This part carries the curved bumper of a delivery robot, and lets it slide back 5 mm and swivel 0.9 degrees. 120 are needed a year.

Datum: the robot's centre at floor level; "ahead" is toward the bumper.

- Guides: 14 mm posts, 163 mm to each side and 100 mm ahead, which end the travel. On the centreline, 197 mm ahead, a pivoting block with a 20 mm square neck.
- Plastic discs guide it from 84.5 mm up, with 3.5 mm between them.
- Bumper: inner radius 223 mm, flanks at 204 mm, corners of 100 mm radius between them; it reaches from 26 to 94 mm up. Its four blocks hang below, with M4 screws from underneath at radius 211 mm, 14 and 48 degrees each side.
- Two 6 N springs push forward, 27 mm each side and 76 mm up, their front ends 158 mm ahead. Switch levers touch the same face, 65 mm up.
- Castor races, 44 mm across, stand 84 mm each side and 139 mm ahead.
- A 9 mm screwdriver passes upward at radius 208 mm, 32 and 54 degrees each side.
- Worst push: 160 N, with the travel used up.

Everything lies in one thin layer except the spring face, so this is a flat plate with one flange: 3 mm steel, laser-cut, bent and zinc plated. It leaves 0.5 mm of play between the discs.

The slots set the motion. Those at the posts are 19 mm long for a 14 mm post, which gives 5 mm of travel, and 18 mm wide, which leaves 2 mm each side for the swivel. The middle slot is 20.3 mm wide, so the block's neck guides the slide.

The castor races reach into the plate's layer. Reliefs of 26 mm radius, set 5 mm forward, keep 4 mm clear when the bumper is pressed. They leave a neck about 30 mm wide, with one of the screwdriver's holes in its middle. With 80 N at each post, 58 mm to the side, that neck sees 4.6 N m / 420 mm³ = 11 MPa. A push on the bumper's lower edge, 60 mm under the plate, also bends it flatwise. The discs at the posts, 97 mm behind the middle one, then bear 160 N × 60 mm / 97 mm = 99 N, or 50 N each. At 98 mm from the neck that makes 4.9 N m / 30 mm³ = 163 MPa. Together it is 174 MPa, and mild steel S235 yields at 235; the bumper, screwed on at both sides of the neck, takes a share that isn't counted here.

The flange is 72 mm wide and reaches down to 62 mm, so one face serves springs and switches. Four M4 threads take the bumper, and 10 mm holes let the screwdriver through.

CAD program (CadQuery, mm):

```python
"""Bumper carrier."""

import math
import cadquery as cq

RADIUS, HALF, CORNER = 223, 204, 100
WALL, SEAM, BOND = 3, 0.6, 0.1
CASTER = (84, 139)
CASTER_H = 96
BUMPER_TRAVEL = 5
PIVOT_Y = -197
WING = (163, -100)
PILLAR_NECK = 14
GLIDE_T = 8
GLIDE_PLAY = 0.5
SLIDER = 20
ARC_T = 3
ARC_Z = CASTER_H - GLIDE_T - GLIDE_PLAY - ARC_T
FLANGE_Y = -158
FLANGE_HALF = 36
FEELER_Z = 62
CARRIER_HALF, CROWN_RELIEF = 200, 26
BLOCK_SCREW = 12
BUMPER_BLOCKS = (-48, -14, 14, 48)
SKIRT_BLOCKS = (-54, -32, 32, 54)
DRIVER_WAY = 10


def polar(radius, angle):
    """A point of the plan, at an angle from the front toward +x."""
    return radius * math.sin(math.radians(angle)), -radius * math.cos(math.radians(angle))


def holes(d, points):
    """Cutters for round holes through the piece."""
    return cq.Workplane("XY").pushPoints(points).circle(d / 2).extrude(2 * CASTER_H)


def window(width, length, radius, x, rear):
    """A cutter for a rounded opening in the arc, reaching forward from its rear edge."""
    return (
        cq.Workplane("XY")
        .box(width, length, ARC_T, centered=(True, True, False))
        .edges("|Z")
        .fillet(radius)
        .translate((x, rear - length / 2, ARC_Z))
    )


def quarter(half, apex, radius, corner):
    """A quarter of the plan: the end of the flank, the middle and the end of the corner arc, and the apex."""
    cx = half - corner
    rise = math.sqrt((radius - corner) ** 2 - cx ** 2)
    cy, turn = apex - radius + rise, math.atan2(rise, cx)
    return [(half, cy), *[(cx + corner * math.cos(a), cy + corner * math.sin(a)) for a in (turn / 2, turn)], (0, apex)]


def skirt_screws():
    return [polar(RADIUS - WALL - BOND - BLOCK_SCREW, angle) for angle in SKIRT_BLOCKS]


def bumper_screws():
    return [polar(RADIUS - BOND - BLOCK_SCREW, angle) for angle in BUMPER_BLOCKS]


edge = FLANGE_Y - 2 * ARC_T - 1

# The front of the body's plan, trimmed at the sides and behind the wings
a, b, c, d = [(x, -y) for x, y in quarter(HALF - SEAM, RADIUS - SEAM, RADIUS - SEAM, CORNER - SEAM)]
e, f, g = [(-x, y) for x, y in (c, b, a)]
carrier = (
    cq.Workplane("XY", origin=(0, 0, ARC_Z))
    .moveTo(*a)
    .threePointArc(b, c)
    .threePointArc(d, e)
    .threePointArc(f, g)
    .close()
    .extrude(ARC_T)
    .intersect(
        cq.Workplane("XY", origin=(0, WING[1] + 15 - 100, ARC_Z))
        .rect(2 * CARRIER_HALF, 200)
        .extrude(ARC_T)
    )
)

# Openings for the casters, the slider and the wing pillars
carrier = (
    carrier
    .cut(window(2 * CASTER[0] + 60, 200, 26, 0, edge + 200))
    .cut(
        cq.Workplane("XY", origin=(0, 0, ARC_Z))
        .pushPoints([(way * CASTER[0], -CASTER[1] - BUMPER_TRAVEL) for way in (-1, 1)])
        .circle(CROWN_RELIEF)
        .extrude(ARC_T)
    )
    .cut(window(SLIDER + 0.3, SLIDER + BUMPER_TRAVEL + 0.5, 1, 0, PIVOT_Y + SLIDER / 2 + 0.5))
)
for way in (-1, 1):
    carrier = carrier.cut(
        window(PILLAR_NECK + 4, PILLAR_NECK + BUMPER_TRAVEL, 2, way * WING[0], WING[1] + PILLAR_NECK / 2)
    )

# The folded flange, with an inner bend radius of ARC_T
flange = (
    cq.Workplane("YZ")
    .moveTo(edge - 5, ARC_Z)
    .lineTo(FLANGE_Y - 2 * ARC_T, ARC_Z)
    .tangentArcPoint((ARC_T, -ARC_T))
    .lineTo(FLANGE_Y - ARC_T, FEELER_Z)
    .lineTo(FLANGE_Y, FEELER_Z)
    .lineTo(FLANGE_Y, ARC_Z - ARC_T)
    .tangentArcPoint((-2 * ARC_T, 2 * ARC_T))
    .lineTo(edge - 5, ARC_Z + ARC_T)
    .close()
    .extrude(FLANGE_HALF, both=True)
)

result = (
    carrier
    .union(flange)
    .cut(holes(4, bumper_screws()))
    .cut(holes(DRIVER_WAY, skirt_screws()))
)
```
